This piece links a robot's last joint to its tool flange; all heights are from the joint's seam, and all angles from the joint's zero mark, anticlockwise as seen from the tool. On the joint side it receives a pilot of 69.92 mm diameter, 3 mm high, eight M3 screws on a 64 mm circle, the first at 0°, whose tips reach 8.5 mm deep, and a 3 mm dowel on that circle at 236.25°. On the outer side the tool flange's spigot, 72.96 mm across, rests at 9.5 mm; its eight M3 screws, on the same circle but midway between the others, reach in to 4 mm, and a 3 mm dowel, also on that circle, at 76° sets its angle. A silicone ring presses on the outer edge at 11 mm, and a small circuit board needs three M2.5 fixings on a 44 mm circle, at 67.5°, 157.5° and 292.5°. Leads pass the centre with their plugs on. The outside is 78 mm, the joint's peak torque 28 N m, or 44 N m when its brake drops at speed, and the volume 1,500 a year.

Two screw circles of the same size have to share one thin plate. Placed 22.5° apart they alternate, 12.5 mm from hole to hole, so both sets can be tapped right through. The plate between the joint's recess and the flange's pocket is 6.5 mm thick, and every M3 finds 5.5 mm of thread without standing out on the far side.

Eight M3 at 2.2 kN hold 8 × 2.2 kN × 0.15 × 32 mm = 84 N m by friction, three times the joint's peak and 1.9 times the 44 N m of a brake that drops at speed.

All main faces are round, so it is turned from 6061-T6 bar, then drilled and tapped. The joint's recess is 70 mm across and 3 mm deep, and the flange's pocket 73 mm and 1.5 mm deep; its 2.5 mm rim carries the silicone ring. A 20 mm bore lets the plugs through. The flange's dowel is pressed into a reamed 2.98 mm hole. A small notch in the edge marks the joint's zero.

The model, in FreeCAD:

```python
"""Tool base. z = 0 is the joint's seam, and the piece lies below it with the tool's side down: the brief's heights are negative here."""

import math
import FreeCAD as App
import Part
from FreeCAD import Vector

RECESS = 3
LEAD = 0.5  # lead-in chamfer
DOWEL = 3
TIGHT = -0.02
MARK, MARK_DEPTH, MARK_LENGTH = 2, 0.6, 3  # zero marks at the seams


class JointSize:
    """One size of joint."""

    def __init__(self, d, gear_d, bolt_circle, bolts, m, board_m):
        self.d = d
        self.gear_d = gear_d
        self.bolt_circle = bolt_circle
        self.bolts = bolts
        self.m = m
        self.board_m = board_m
        self.step = 360 / bolts


SMALL = JointSize(
    d=78,
    gear_d=70, bolt_circle=64, bolts=8, m=3,  # size 14 hat-type gear unit
    board_m=2.5)
TOOL_BASE = 11
TOOL_SPIGOT_D = 73
TOOL_SEAT = 9.5
TOOL_BOARD_CIRCLE = 44
TOOL_BOARD_ANGLES = (67.5, 157.5, 292.5)
TOOL_DOWEL_ANGLE = 76  # clocks the flange to the tool base


def polar(radius, angle):
    return radius * math.cos(math.radians(angle)), radius * math.sin(math.radians(angle))


def circle(diameter, count, start=0):
    return [polar(diameter / 2, start + 360 * k / count) for k in range(count)]


def chamfered(profile):
    """Corners (diameter, z) or (diameter, z, chamfer) of a half section, as points in the XZ plane."""
    corners = [Vector(p[0] / 2, 0, p[1]) for p in profile]
    points = []
    for k, (p, here) in enumerate(zip(profile, corners)):
        if len(p) > 2:
            for side in (corners[k - 1], corners[(k + 1) % len(corners)]):
                points.append(here + (side - here).normalize() * p[2])
        else:
            points.append(here)
    return points


def turned(profile):
    points = chamfered(profile)
    face = Part.Face(Part.makePolygon(points + points[:1]))
    return face.revolve(Vector(0, 0, 0), Vector(0, 0, 1), 360)


def through_holes(points, d):
    """Holes through the floor between the recess and the tool's seat."""
    return [Part.makeCylinder(d / 2, TOOL_SEAT - RECESS, Vector(x, y, -TOOL_SEAT)) for x, y in points]


def blind_ream(point, z, d, depth):
    """Reamed hole down from height z, with the deeper drilled hole that goes first."""
    core, full = d - 0.2, depth + 0.7
    tip = full + core / 2 / math.tan(math.radians(70))
    cutter = turned([(0, -tip), (core, -full), (core, -depth), (d, -depth), (d, 0), (0, 0)])
    return cutter.translated(Vector(point[0], point[1], z))


TOOL_CLOCK = SMALL.step / 2  # the flange's screws stand between those of the gear
# Angles on the tool's side are counted as seen from below
TOOL_DOWEL = polar(SMALL.bolt_circle / 2, -TOOL_DOWEL_ANGLE)
TOOL_BOARD_POINTS = [polar(TOOL_BOARD_CIRCLE / 2, -angle) for angle in TOOL_BOARD_ANGLES]

base = turned([
    (TOOL_SPIGOT_D, -TOOL_BASE, 0.3), (SMALL.d, -TOOL_BASE, 0.2), (SMALL.d, 0, 0.3),
    (SMALL.gear_d, 0, LEAD), (SMALL.gear_d, -RECESS),
    (20, -RECESS, LEAD), (20, -TOOL_SEAT, LEAD), (TOOL_SPIGOT_D, -TOOL_SEAT)])

# Threads and dowel hole in the floor of the joint face
cutters = through_holes(circle(SMALL.bolt_circle, SMALL.bolts, SMALL.step / 2 + TOOL_CLOCK), SMALL.m)
dowel_point = polar(SMALL.bolt_circle / 2, SMALL.step / 4 + 2 * SMALL.step + TOOL_CLOCK)
cutters.append(blind_ream(dowel_point, -RECESS, DOWEL + TIGHT, 3.5))

# Threads and dowel hole in the tool's seat
cutters += through_holes(circle(SMALL.bolt_circle, SMALL.bolts, SMALL.step / 2), SMALL.m)
cutters += through_holes(TOOL_BOARD_POINTS, SMALL.board_m)
cutters += through_holes([TOOL_DOWEL], DOWEL + TIGHT)

# Zero mark at 0 degrees, in the edge on the joint's side
mark_radius = SMALL.d / 2 + MARK / 2 - MARK_DEPTH
cutters.append(Part.makeCylinder(MARK / 2, MARK_LENGTH, Vector(mark_radius, 0, -MARK_LENGTH)))

result = base.cut(cutters)
Part.show(result)
```
